A weeding robot's arm hangs from two members that cross its triangular frame. This is the front one. Measure x along it from the machine's centreline, y rearward from its own centre line, and z up from the frame's underside.

- Ends: it fits between two side beams, 40 high. Their inner faces cross y = 0 at x = ±288.8 and close toward the rear, each at 60° to x.
- Above: a plate at each end lies at z = 40, with a 9 mm hole at x = ±262, y = 0.
- Below: the arm's base lies at z = 0, with 9 mm holes at x = −8 and 138, y = 0.
- Load: up to 350 N downward through the base's screws, when a stone pushes the tool fore or aft at soil level.
- Fixing points may move on early machines, and cables or sensors may be added.
- Outdoor use, with rain and soil.
- 10 a year.

Plates above and below fix the height at 40, and the fixing points may move. That suits a 40 x 40 aluminium profile with a slot of 8 in each face: an M8 slot nut can sit anywhere along the centre line, so no hole is drilled.

The piece is sawn from 6063-T6 bar and deburred, and needs no other work. Both ends are mitred 30° to lie flat on the side beams. It measures 577.5 on its centre line, 600.6 along the front face and 554.4 along the rear.

Strength is ample. With 350 N in the middle of the 524 between the plate screws, the moment is 350 × 0.524 / 4 = 46 N m. On a section modulus of about 4,100 mm³ that is some 11 MPa. A lighter section would carry it too, but would lose the slots or the 40 height.

The model, in CadQuery:

```python
"""Front cross member. The origin lies on its centre line, so z = 0 here is z = 20 in the brief."""

import math
import cadquery as cq

ROOT3 = math.sqrt(3)


def turned(point, degrees):
    """A point turned about the profile's centre."""
    x, y = point
    a = math.radians(degrees)
    return (x * math.cos(a) - y * math.sin(a), x * math.sin(a) + y * math.cos(a))


def off_axis(edge):
    """Distance of a lengthwise edge from the centre line."""
    return math.hypot(edge.Center().y, edge.Center().z)


PROFILE, PROFILE_R, SLOT_W, SLOT_LIP, CORE_D = 40, 4, 8.2, 3, 6.8
SLOT_HALF, SLOT_FLOOR, PROFILE_WALL = 8.9, 6.5, 1.8  # chamber, core and walls
CORNER_R = 0.5
HALF = PROFILE / 2
SIDE_X = 410
CROSS_MITRE = 30
DELTA_Y, CROSS_GAP = 260, 70  # cross members carry the delta base
CROSS_Y = DELTA_Y - CROSS_GAP
CROSS = 2 * (SIDE_X - 2 * HALF / ROOT3 - (CROSS_Y - HALF) / ROOT3)
REACH = CROSS / 2 + PROFILE  # half the length before the mitres are cut

# Outline of the slot profile
lip, knee = HALF - SLOT_LIP, SLOT_HALF + 1.3
slot = [
    (SLOT_W / 2, HALF),
    (SLOT_W / 2, lip),
    (SLOT_HALF, lip),
    (SLOT_HALF, knee),
    (SLOT_FLOOR - 1.3, SLOT_FLOOR),
]
side = [(HALF, HALF), *slot, *[(-x, y) for x, y in slot[::-1]]]
outline = [turned(p, a) for a in range(0, 360, 90) for p in side]

beam = (
    cq.Workplane("YZ")
    .polyline(outline)
    .close()
    .extrude(REACH, both=True)
    .edges("|X")
    .filter(lambda e: off_axis(e) < 1.3 * HALF)
    .fillet(CORNER_R)
    .edges("|X")
    .filter(lambda e: off_axis(e) > 1.4 * HALF)
    .fillet(PROFILE_R)
)

# Core and corner voids
beam = beam.cut(cq.Workplane("YZ").circle(CORE_D / 2).extrude(REACH, both=True))

near, far = SLOT_HALF + PROFILE_WALL, HALF - PROFILE_WALL
void = (
    cq.Workplane("YZ")
    .center((near + far) / 2, (near + far) / 2)
    .rect(far - near, far - near)
    .extrude(REACH, both=True)
    .edges("|X")
    .filter(lambda e: off_axis(e) < 1.4 * far)
    .fillet(CORNER_R)
    .edges("|X")
    .filter(lambda e: off_axis(e) > 1.4 * far)
    .fillet(PROFILE_R - PROFILE_WALL)
)
for angle in range(0, 360, 90):
    beam = beam.cut(void.rotate((0, 0, 0), (1, 0, 0), angle))

# Mitres, longest on the -y side
skew = PROFILE * math.tan(math.radians(CROSS_MITRE))
mitred = (
    cq.Workplane("XY")
    .polyline([
        (-CROSS / 2 - skew, -PROFILE),
        (CROSS / 2 + skew, -PROFILE),
        (CROSS / 2 - skew, PROFILE),
        (-CROSS / 2 + skew, PROFILE),
    ])
    .close()
    .extrude(PROFILE, both=True)
)

result = beam.intersect(mitred)
```
